At the rear of a robot joint a cable tube, Ø17 mm outside and Ø14 mm inside, comes up through the drive board and turns up to 360° either way. Your piece steadies its end and takes the pull and twist of the wires, a few newtons, off the plugs.

Heights are from the board's top, angles about the tube.

- Tube end: 4.3 mm up. Bearing 17 × 23 × 4 mm, from 0.3 to 4.3 mm.
- Posts under the board with M3 threads: radius 36 mm, at 45°, 135° and 225°.
- Plug for the tube's wires: 34 mm out at 270°. They need a fixing point about 20 mm up, to bend gently.
- Plug for the side port: x = 35, y = −13 mm. Its wires go down past the board's edge at x = 43 mm and need a fixing point there.
- A solenoid 17 mm high stands 20 to 34 mm out at 180°.
- The cover's inside is 24 mm up at the axis.

15,000 a year.

One moulding can do four jobs here: bearing seat, wire guide and two tie points. Glass-filled PA6 is stiff enough for the bearing and tough enough for cable ties.

Three spokes, 5 mm wide and 2 mm thick, run from the hub to feet on the posts and pass either side of the solenoid. The bearing's seat is bored after moulding to 22.92 mm, a 0.08 mm press, because a moulded bore wouldn't be true enough.

Above the bearing a lip with a 2 mm round narrows to Ø13.6 mm, so it covers the tube's turning edge and the wires rub on a part that stands still.

The tie bar points to 260°, next to the plug, and its top is 21.5 mm up. The other tie post stands at x = 43.5 to 46 mm, just past the board's edge, on an arm 4 mm wide. The bar's sides lean 3°, so the mould's halves can shut against each other under it without a slide.

CAD program (CadQuery, mm):

```python
"""Large cable bridge. Stands over the drive board. It holds the cable tube's bearing, leads the wires into the tube over a round lip that
doesn't turn against them, and takes their pull and twist at a tie bar and a tie post. It is centred by the tube, then screwed down.
stock: what the mould leaves in the bearing's seat."""

from math import cos, radians, sin, tan
import cadquery as cq

PLASTIC_PRESS = 0.08
CLEARANCE = {2: 2.4, 2.5: 2.9, 3: 3.4, 4: 4.5}
BRIDGE_H, BRIDGE_T, BRIDGE_SPOKE_W, BRIDGE_ARM_W, BRIDGE_ARM_Y, BRIDGE_DRAFT, TUBE_BEARING_Z = 6, 2, 5, 4, -3, 1, 0.3
TIE_BAR_H, TIE_BAR_W, TIE_POST_H, TIE_MARGIN = 21.5, 6, 13, 3
SHUT_OFF = 3  # lean of the tie bar's sides, where the mould's halves shut on each other

count = 4
# bearings: bore, outside, width, and the radius at which their rings part
tube_bearing = (17, 23, 4, 9.8)
tube_bore_r = 7
post_r, post_d = 36, 7
bridge_screw = (3, 12)
axis_tie, port_tie_x = (21.5, 260), 46
bridge_hub_r = tube_bearing[1] / 2 + BRIDGE_T
cap_angles = [180 / count + k * 360 / count for k in range(count)]


def polar(r, angle):
    return r * cos(radians(angle)), r * sin(radians(angle))


def bridge_feet():
    """The bridge stands on all posts but the last, whose screw earths the housing."""
    return [polar(post_r, a) for a in cap_angles[:-1]]


def tie_bar():
    """The raised bar to which the wires from the cable tube are tied."""
    foot, knee, tip, deck = bridge_hub_r + 0.1, bridge_hub_r + 0.5, axis_tie[0] + TIE_MARGIN, BRIDGE_H - BRIDGE_T
    soffit, lean = TIE_BAR_H - BRIDGE_T, tan(radians(SHUT_OFF))
    half = TIE_BAR_W / 2
    half_deck = half + (TIE_BAR_H - deck) * lean
    sides = (
        cq.Workplane("YZ")
        .polyline([(-half_deck, deck), (half_deck, deck), (half, TIE_BAR_H), (-half, TIE_BAR_H)])
        .close()
        .extrude(tip + 1)
    )
    return (
        cq.Workplane("XZ")
        .polyline([(foot - 1.8, deck), (foot - 1.8, BRIDGE_H), (foot - 1.6, TIE_BAR_H), (tip, TIE_BAR_H),
                   (tip, soffit), (knee, soffit), (foot, deck)])
        .close()
        .extrude(TIE_BAR_W, both=True)
        .edges(cq.selectors.NearestToPointSelector((foot - 1.6, 0, TIE_BAR_H))).fillet(2.6)
        .edges(cq.selectors.NearestToPointSelector((tip, 0, TIE_BAR_H))).fillet(1)
        .edges(cq.selectors.NearestToPointSelector((knee, 0, soffit))).fillet(0.6)
        .intersect(sides)
        .rotate((0, 0, 0), (0, 0, 1), axis_tie[1])
    )


stock = 0

_, outside, width, race = tube_bearing
seat, seat_top, deck, hub = (outside - PLASTIC_PRESS) / 2 - stock, TUBE_BEARING_Z + width, BRIDGE_H - BRIDGE_T, bridge_hub_r
lip, lip_z, top = tube_bore_r - 0.2, seat_top + 0.3, BRIDGE_H + 0.8
lead_in = 0.3 + stock

# hub with the bearing's seat and the round lip
bridge = (
    cq.Workplane("XZ")
    .polyline([(seat, TUBE_BEARING_Z + lead_in), (seat + lead_in, TUBE_BEARING_Z), (hub - 0.1, TUBE_BEARING_Z), (hub, deck),
               (hub - 0.1, top), (lip, top), (lip, lip_z), (race + 0.7, lip_z), (race + 0.7, seat_top), (seat, seat_top)])
    .close()
    .revolve(360, (0, 0, 0), (0, 1, 0))
    .faces(">Z").edges(cq.selectors.RadiusNthSelector(-1)).fillet(0.6)
    .faces(">Z").edges(cq.selectors.RadiusNthSelector(0)).fillet(2)
)

# spokes and arm, rooted inside the hub's wall
root = hub - 1.5
spokes = (
    cq.Workplane("XY", origin=(0, 0, deck))
    .polarArray((root + post_r) / 2, cap_angles[0], cap_angles[-2] - cap_angles[0], count - 1)
    .rect(post_r - root, BRIDGE_SPOKE_W)
    .extrude(BRIDGE_T)
)
arm = (
    cq.Workplane("XY", origin=(root, BRIDGE_ARM_Y, deck))
    .box(port_tie_x - root, BRIDGE_ARM_W, BRIDGE_T, centered=(False, True, False))
    .edges("|Z and >X").fillet(0.8)
)

# feet
foot = (
    cq.Workplane("XZ")
    .polyline([(0, 0), (post_d / 2, 0), (post_d / 2 + 0.1, deck), (post_d / 2 + 0.1, BRIDGE_H), (0, BRIDGE_H)])
    .close()
    .revolve(360, (0, 0, 0), (0, 1, 0))
    .val()
)
feet = cq.Workplane("XY").pushPoints(bridge_feet()).eachpoint(lambda loc: foot.moved(loc), True)

# tie post at the end of the arm
post_w = BRIDGE_T + 0.5
tie_post = (
    cq.Workplane("XY", origin=(port_tie_x - post_w / 2, BRIDGE_ARM_Y, BRIDGE_H))
    .placeSketch(cq.Sketch().rect(post_w, BRIDGE_ARM_W).vertices().fillet(0.8))
    .extrude(TIE_POST_H - BRIDGE_H, taper=BRIDGE_DRAFT)
)

screw_holes = cq.Workplane("XY").pushPoints(bridge_feet()).circle(CLEARANCE[bridge_screw[0]] / 2).extrude(BRIDGE_H)

result = (
    bridge
    .union(spokes)
    .union(arm)
    .union(feet)
    .union(tie_post)
    .union(tie_bar())
    .cut(screw_holes)
)
```
